- The front apron of a moving table is 65 mm deep and 12 thick, and is screwed on only along its top edge. This part steadies it lower down.
- Datum: the table's underside and the apron's inner face.
- The apron has a counterbored hole for an M6 x 16 screw, 36 mm down; 10.5 mm of the screw comes through.
- The table has two M5 threads, 12 mm deep, 24 mm apart, 7.5 mm behind the apron and 12 mm either side of that hole.
- A slide passes behind: down to 50 mm it stays 19 mm from the apron, below that 15 mm.
- An operator leans on the apron: 200 N at each support, in or out.
- Two per table, 80 a year.

The passing slide sets the size. I saw a block from flat aluminium, 40 x 15 x 45 mm. At 15 mm deep it clears the slide by 4 mm, and at 45 mm high it ends 5 mm above the slide's lower part. The heads of its screws hang below that, but they are near the middle of the depth and stay 3 mm in front of the slide.

Two 5.5 mm holes run the full height, so M5 x 55 screws go up into the table with 10 mm of thread. One M6 thread runs through the depth, 36 mm down, and takes all 10.5 mm of the apron's screw. It passes between the two long holes.

A lean of 200 N at 36 mm tries to tip the block about its edge, 7.5 mm from the screws: 0.96 kN, shared by two M5. Sawing, drilling and tapping are all it needs before anodising.

The part in CadQuery (millimetres):

```python
"""Apron block. z = 0 is the table's underside; the apron's inner face is at y = -7.5."""

import cadquery as cq

CLEARANCE = {2.5: 2.9, 3: 3.4, 4: 4.5, 5: 5.5, 6: 6.6, 8: 9}
APRON_BOLT_DOWN = 36
APRON_BLOCK, APRON_BLOCK_SCREW_X = (40, 15, 45), 12


_, deep, high = APRON_BLOCK
holder = (
    cq.Workplane("XY")
    .box(*APRON_BLOCK)
    .translate((0, 0, -high / 2))
    .cut(
        cq.Workplane("XY")
        .pushPoints([(-APRON_BLOCK_SCREW_X, 0), (APRON_BLOCK_SCREW_X, 0)])
        .circle(CLEARANCE[5] / 2)
        .extrude(-high)
    )
    .cut(
        cq.Workplane("XZ", origin=(0, -deep / 2, -APRON_BOLT_DOWN))
        .circle(6 / 2)
        .extrude(-deep)
    )
)

result = holder
```
